Please design a cover for the two screw recesses in a robot's cast arm. One recess faces up, the other down. Each is round, about 113.6 mm across at 6 mm below the arm's face, and widens slightly toward the mouth. In its centre stands an 8 mm post with an M4 thread, whose end lies 6 mm below the face. In one recess, cast webs end at that same depth. The cover should lie flush, and so should its M4 button head screw (7.6 mm head, 2.2 high). It carries no load beyond a hand leaning on it, indoors. We need 6,000 a year, two per robot.

Both recesses have nearly the same mouth, and their posts end at the same depth, so one piece serves both, and 6,000 a year pays for a mould. I make it in ABS as a 113 mm disc with a 2 mm top and a turned-down rim, which leaves 0.4 mm all round at the rim's lower edge and up to 0.8 at the face.

A well in the centre, 10 mm inside, reaches down 6 mm to the post. Its 2 mm floor takes the screw, whose head then ends 1.8 mm below the face. The rim stops 1 mm short of the well's underside, so it stays clear of the cast webs until a hand presses it down, and the screw clamps on the post alone. Rim and well are tapered to leave the mould, and all walls stay between about 1.5 and 2 mm so that the disc cools evenly.

The screw and post alone can't bear a hand that leans near the cover's edge, and in the recess that faces up no webs lie under the rim: 100 N at 50 mm from the centre would bend the disc round the 13.5 mm well with 3 x 5000 / (π x 6.75 x 2²) = 177 MPa, and ABS yields at about 40. So I ask the arm's designer for twelve cast pads along that recess's wall, one between each two of its twelve screws, 8 mm wide and 4 mm inward, which end 6 mm below the face as the webs do. The arm must get them before the cover is made: as the recess is now, the cover can't bear a hand near its edge there.

The rim lands on them after 1 mm. By the handbook's formula for a disc held at its hub, that tilt takes 1/56 x 2200 x 2³ / 1.26 = 250 N mm, a twentieth of the hand's 5000, and leaves 9 MPa round the well. Between two pads, the rim and the outer 10 mm of the disc bridge 21 mm with a section modulus of 10 mm³, and a hand that covers the gap bends them with 100 x 21 / 8 / 10 = 26 MPa.

CAD program (build123d, mm):

```python
"""Arm cap. Closes a screw recess of the arm, flush with it. z points out of the recess: the post ends at z = 0, and the arm's face lies at z = 6"""

from build123d import *

CLEAR = {3: 3.4, 4: 4.5, 5: 5.5, 6: 6.6}
CAP_D, CAP_T, CAP_H, CAP_WELL_D = 113, 2, 6, 10


def half_section(*corners):
    """The sketch for a revolve about z, from corners given as diameter and height."""
    with BuildSketch(Plane.XZ) as section:
        with BuildLine():
            Polyline(*[(d / 2, z) for d, z in corners], close=True)
        make_face()
    return section.sketch


def edges_at(part, z):
    return part.edges().filter_by(lambda edge: all(abs((edge @ t).Z - z) < 1e-4 for t in (0, 0.4, 1)))


with BuildPart() as cap:
    revolve(half_section((CLEAR[4], 0), (CAP_WELL_D + 3, 0), (CAP_WELL_D + 3.5, CAP_H - CAP_T), (CAP_D - 3.6, CAP_H - CAP_T), (CAP_D - 3.2, 1), (CAP_D, 1),
                         (CAP_D - 0.3, CAP_H), (CAP_WELL_D + 0.4, CAP_H), (CAP_WELL_D, CAP_T), (CLEAR[4], CAP_T)))
    fillet(edges_at(cap, CAP_H - CAP_T), CAP_T / 4)

result = cap.part
```
